Two sliding doors of a CNC lathe share one rail on the machine's flat roof, which guides their rear edges and carries two door sensors and two guard locks; 300 are needed a year. Each door has two rollers, 32 mm across, with their axes 27.1 mm above the roof; they reach from 2 to 20 mm behind the door's rear face, have a groove 3.6 mm wide and 3 mm deep at 11 mm, press with up to about 150 N each, and must not be lifted off. Measured from the machine's left end, the rollers travel between 227 and 2,265 mm and are rolled in from the right, M12 sensors face them at 1,629 and 2,265 mm with tips that stand 10 mm out of their mounting face and 2 mm off the rollers, and locks with M16 noses sit at 964.5 and 1,769.5 mm.

Guiding, holding down and sensing all depend on where the rollers run, so one folded section does all three.

- **Lip:** it stands 14.1 mm above the roof and enters the rollers' grooves. Sheet of 2.66 mm leaves 0.47 mm on each side, so the sensors' gap of 2 mm stays between about 1.5 and 2.5 mm.
- **Top flange:** it lies 1 mm above the rollers. The grooves are 3 mm deep, so a door cannot be lifted off the lip.
- **Rear wall:** its outer face is 32 mm behind the doors, which puts the sensors' tips at the right distance. Holes of 12.3 and 16.3 mm take sensors and locks at the height of the rollers' axes.
- **Foot:** it lies flat on the roof and is stitch-welded to it, so the rail cannot lift or shift; the roof carries the rollers' load along the whole length.

The section runs unchanged over 2,223 mm and is open at the ends, so the doors can be rolled in. DC01 sheet is laser cut with all its holes and then folded, the lip first. It is powder coated with the roof.

CAD program (CadQuery, mm):

```python
"""Upper rail. Its lip guides the doors' rear edges past sensors and locks; its top flange keeps the rollers on the lip.
Origin: on the floor, at the machine's left end, 790 before the doors' rear faces; z is up, and the roof's upper face is at 1423.9."""

import cadquery as cq

LENGTH = 2400
T = 1.9
MEDIUM = 2.66
ROOF_Z = 1422
SENSOR_TIP = 10
SENSOR_GAP = 2
LEFT_DOOR_X, LEFT_DOOR_WIDTH, RIGHT_DOOR_X, RIGHT_DOOR_WIDTH = 147, 802, 1712, 633
DOOR_EDGE = 3  # the rubber between the doors
DOOR_TRAVEL = RIGHT_DOOR_X - LEFT_DOOR_X - LEFT_DOOR_WIDTH - DOOR_EDGE
SHUT_X = (LEFT_DOOR_X + DOOR_TRAVEL, RIGHT_DOOR_X)
DOOR_BACK = 790
UPPER_ROLLER_Z = 1451
ROLLER_INSET = 80
UPPER_ROLLER_OUT, UPPER_ROLLER_WIDTH = 20, 18
RAIL_LIP_Y = DOOR_BACK + UPPER_ROLLER_OUT - UPPER_ROLLER_WIDTH / 2
RAIL_LIP_TOP = 1438
RAIL_BACK = DOOR_BACK + UPPER_ROLLER_OUT + SENSOR_GAP + SENSOR_TIP
RAIL_X = (LEFT_DOOR_X - 10, LENGTH - 40)
HOOK_PLAY = 1
UPPER_ROLLER_D = 32
BOLT_D = 10
BOLT_GAP = 1.5

DOOR_SENSORS = [(x + width - ROLLER_INSET, UPPER_ROLLER_Z) for x, width in zip(SHUT_X, (LEFT_DOOR_WIDTH, RIGHT_DOOR_WIDTH))]
DOOR_LOCKS = [(x + ROLLER_INSET - (UPPER_ROLLER_D + BOLT_D) / 2 - BOLT_GAP, UPPER_ROLLER_Z) for x in SHUT_X]

foot, head, lip = ROOF_Z + T, UPPER_ROLLER_Z + UPPER_ROLLER_D / 2 + HOOK_PLAY + MEDIUM, RAIL_LIP_Y - MEDIUM / 2
inner = MEDIUM  # bend radii
outer = inner + MEDIUM

rail = (
    cq.Workplane("YZ", origin=(RAIL_X[0], 0, 0))
    # outside of the fold, from the top flange round to the lip
    .moveTo(DOOR_BACK + 6, head)
    .hLineTo(RAIL_BACK - outer)
    .tangentArcPoint((outer, -outer))
    .vLineTo(foot + outer)
    .tangentArcPoint((-outer, -outer))
    .hLineTo(lip + outer)
    .tangentArcPoint((-outer, outer))
    .vLineTo(RAIL_LIP_TOP)
    # and back along the inside
    .hLine(MEDIUM)
    .vLineTo(foot + outer)
    .tangentArcPoint((inner, -inner))
    .hLineTo(RAIL_BACK - outer)
    .tangentArcPoint((inner, inner))
    .vLineTo(head - outer)
    .tangentArcPoint((-inner, inner))
    .hLineTo(DOOR_BACK + 6)
    .close()
    .extrude(RAIL_X[1] - RAIL_X[0])
)

back = cq.Workplane("XZ", origin=(0, RAIL_BACK, 0))
sensor_holes = back.pushPoints(DOOR_SENSORS).circle(12.3 / 2).extrude(MEDIUM)
lock_holes = back.pushPoints(DOOR_LOCKS).circle(16.3 / 2).extrude(MEDIUM)

result = rail.cut(sensor_holes).cut(lock_holes)
```
